- Shuts a coiled spring antenna into a satellite's side, then swings open 90 degrees when a cord melts. 8 a year; vacuum, no oil.
- Datum: hinge axis, board top z 0, door shut, mm; "along" runs toward the free end.
- Pin: 2.4 diameter, z 0.3 to 3.6, on a 3.5 collar. Cover at z 4.0.
- Coil: 28 diameter, centred 26.2 along, 12.5 in.
- Outer limit: 4 out.
- Spring round the hinge: 4.3 inside, up to z 2.05. Its leg pushes outward 6 to 7 along, with 1.1 to 2.7 N mm.
- Cord: tied 42 along, 5.3 in, z 1.3; pulls 3 N inward and away from the hinge, at 45 degrees.
- Stops: a nose 11.0 to 12.2 along, 1.4 out; opened, a wall 3 behind the axis. About 70 N at the hinge there.
- Switch pin 8.8 along, z 1.3, pressed to 1.5 out.

The coil sets the door's line. Its edge reaches 1.5 out, so the arm's inner face lies there and its outer face at 3, inside the limit of 4. The arm is 2.7 high and 47.3 long, past the coil's far edge at 40.2. The same face presses the switch and takes the spring's leg.

At the hinge a hub, 3.8 across and 3.3 long, passes through the spring. Its 2.5 bore leaves 0.1 on the pin, part of which hard anodising and a dry film fill. The 70 N make 70/(2.4 × 3.3) = 9 MPa there. A flange 1.2 thick passes 0.35 above the spring and flares into the arm; the flare meets the shut stop, the back the open one.

A lug with a 45 degree flank carries the cord's eye inward, 1.7 clear of the coil. The eye's hole is 1.5. On sharp edges the tied cord could chafe through as the launch shakes it, and free the antenna early. So the eye's edges are rounded to 0.3, in the hole and outside, top and bottom, which leaves 0.35 of its 0.95 wall flat. The outside rounding runs on along the neck and the lug's inner side.

It is milled from 7075-T6 flat bar, hub up, then freed of its carrier in soft jaws.

The model, in build123d:

```python
"""Door. Open, pointing to -y, with its top at z = 0."""

from build123d import *

LEAD_IN = 0.3  # chamfer of a bore's mouth where none is given; the hinge bore has PIN_LEAD_IN
DOOR_L = 47.3
DOOR_T = 1.5
DOOR_OUT = 3  # its outer face
DOOR_IN = DOOR_OUT - DOOR_T
DOOR_H = 2.7
DOOR_FLANGE_T = 1.2
DOOR_BOSS_R = 2.8
DOOR_FLARE_V = 13
DOOR_ARM_V = 6  # where the arm reaches its full height
DOOR_HUB_D, DOOR_HUB_L = 3.8, 3.3
LUG_H = 4
LUG_ROOT_V, LUG_END_V = 35, 45.3
EYE_U, EYE_V = -5.3, 42
EYE_D, EYE_HOLE, EYE_NECK_R = 3.4, 1.5, 0.6
EYE_NECK = 2
EYE_EDGE_R = 0.3  # on sharp edges the tied cord could chafe through
PIN_D, PIN_LEAD_IN = 2.5, 0.2  # the bore for the 2.4 pin, and its mouth's chamfer; the hinge takes about 70 N when the door strikes its stop
DOWN = (Align.CENTER, Align.CENTER, Align.MAX)


def from_below(x, y, z):
    return Pos(x, y, z) * Rot(180, 0, 0)


def drill(d, depth):
    Cylinder(d / 2, depth, align=DOWN, mode=Mode.SUBTRACT)


def bore(d, depth, lead_in=LEAD_IN):
    drill(d, depth)
    Cone(d / 2, d / 2 + lead_in, lead_in, align=DOWN, mode=Mode.SUBTRACT)


def span(x0, x1, y0, y1, mode=Mode.ADD):
    """A rectangle between two pairs of sizes."""
    with Locations(((x0 + x1) / 2, (y0 + y1) / 2)):
        Rectangle(abs(x1 - x0), abs(y1 - y0), mode=mode)


lug_u = DOOR_IN - LUG_H
with BuildPart() as door:
    with BuildSketch() as arm:
        Polygon((DOOR_OUT, -DOOR_ARM_V), (DOOR_IN, -DOOR_ARM_V), (DOOR_IN, -LUG_ROOT_V), (lug_u, -LUG_ROOT_V - LUG_H),
                (lug_u, -LUG_END_V), (DOOR_OUT, -DOOR_L), align=None)
        span(EYE_U, lug_u, -EYE_V - EYE_NECK / 2, -EYE_V + EYE_NECK / 2)
        with Locations((EYE_U, -EYE_V)):
            Circle(EYE_D / 2)
        fillet([v for v in arm.vertices() if abs(abs(v.Y + EYE_V) - EYE_NECK / 2) < 0.01], EYE_NECK_R)
        with Locations((EYE_U, -EYE_V)):
            Circle(EYE_HOLE / 2, mode=Mode.SUBTRACT)
    extrude(amount=-DOOR_H)
    fillet(door.edges().filter_by(GeomType.CIRCLE), EYE_EDGE_R)  # so far the only arcs are those of the eye and its neck
    # The flange, which flares from the arm to the hinge and passes over the spring
    with BuildSketch():
        with BuildLine():
            boss = CenterArc((0, 0), DOOR_BOSS_R, 0, 225)
            TangentArc(Vector(DOOR_IN, -DOOR_FLARE_V), boss @ 1, tangent=(0, 1))
            Polyline((DOOR_IN, -DOOR_FLARE_V), (DOOR_OUT, -DOOR_FLARE_V), (DOOR_OUT, 0), boss @ 0)
        make_face()
    extrude(amount=-DOOR_FLANGE_T)
    Cylinder(DOOR_HUB_D / 2, DOOR_HUB_L, align=DOWN)
    with Locations(from_below(0, 0, -DOOR_HUB_L)):
        bore(PIN_D, DOOR_HUB_L, PIN_LEAD_IN)

result = door.part
```
